Mechanics let air out of the brake pump through this screw, then shut it again, many times over its life.

The datum is the sealing edge in the pump's aluminium body, where a 2.5 mm drilling opens into the 118-degree floor of a 6 mm hole. From there outwards, an M7 x 1 thread runs from 3 to 12 mm, and the boss ends at 12 mm. Closed, the screw holds 54 bar, 100 bar at proof, with a torque of 5 N m. Half a turn must open it.

Outside, it takes an 8 mm spanner and a push-on bleeding hose. A rubber cap snaps on over the end, and its tether has a ring 1.6 mm thick with a 5.8 mm hole, which must stay on the screw when the cap is off. Rain, salt, DOT 4. We need 20,000 a year.

A cone on an edge seals metal to metal and survives repeated use, so no rubber is needed. The screw has a 45-degree cone that meets the 2.5 mm edge.

Half a turn lifts it 0.5 mm. Fluid then passes round a 5.4 mm nose in the 6 mm hole, through a 1.2 mm cross hole 3 mm up, and out along a 2.5 mm bore. That bore stops short of the tip, so the closed cone shuts everything.

About 6 mm of thread engages. The torque pulls 5 / (0.2 × 0.007) = 3.6 kN, or 3,600 / (π × 7 × 6) = 27 MPa of shear in the aluminium.

A 5.6 mm relief, 2 mm wide, sits under the hexagon and holds the tether's ring. The nipple has a 6 mm bead on a 4.6 mm neck for hose and cap.

C45 hexagon bar of 8 mm gives the spanner flats for free; the rest is turned, drilled and zinc plated.

The part in CadQuery (millimetres):

```python
"""Bleed screw."""

import math
import cadquery as cq

BLEED_THREAD = 7
BLEED_PASSAGE = 2.5
POINT = 1 / math.tan(math.radians(59))  # depth of a drill's point for each mm of radius
BLEEDER_TIP, BLEEDER_NOSE_D, BLEEDER_NOSE, BLEEDER_ROOT_D, BLEEDER_RELIEF = 0.5, 5.4, 5, 5.6, 2
BLEEDER_HEX, BLEEDER_AF, BLEEDER_L, NIPPLE_D, NIPPLE_NECK_D, NIPPLE_AT, NIPPLE_LAND = (16, 21.5), 8, 29, 6, 4.6, 24, 2
BLEEDER_BORE, BLEEDER_BORE_END, BLEEDER_CROSS, BLEEDER_CROSS_Z = 2.5, 2, 1.2, 3


def turned(*profile):
    """A round solid about z from its (radius, z) outline."""
    return cq.Workplane("XZ").polyline(profile).close().revolve(360, (0, 0, 0), (0, 1, 0))


def drilled(d, top, depth):
    """A hole from z = top that ends in the drill's point."""
    return turned((0, top), (d / 2, top), (d / 2, top - depth), (0, top - depth - d / 2 * POINT))


nose, crest, root, neck, (low, high) = BLEEDER_NOSE_D / 2, BLEED_THREAD / 2, BLEEDER_ROOT_D / 2, NIPPLE_NECK_D / 2, BLEEDER_HEX
screw = (
    cq.Workplane("XY", origin=(0, 0, -1))
    .polygon(6, BLEEDER_AF / math.cos(math.radians(30)))
    .extrude(BLEEDER_L + 1)
    .intersect(turned(
        (0, -BLEEDER_TIP), (BLEED_PASSAGE / 2 - BLEEDER_TIP, -BLEEDER_TIP), (nose, nose - BLEED_PASSAGE / 2), (nose, BLEEDER_NOSE),
        (crest, BLEEDER_NOSE + crest - nose), (crest, low - BLEEDER_RELIEF), (root, low - BLEEDER_RELIEF), (root, low), (BLEEDER_AF, low), (BLEEDER_AF, high),
        (neck, high), (neck, NIPPLE_AT), (NIPPLE_D / 2, NIPPLE_AT), (NIPPLE_D / 2, NIPPLE_AT + NIPPLE_LAND), (neck, BLEEDER_L), (0, BLEEDER_L)))
    .cut(drilled(BLEEDER_BORE, BLEEDER_L, BLEEDER_L - BLEEDER_BORE_END))
    .cut(cq.Workplane("XZ", origin=(0, 0, BLEEDER_CROSS_Z)).circle(BLEEDER_CROSS / 2).extrude(5, both=True))
)

result = screw
```
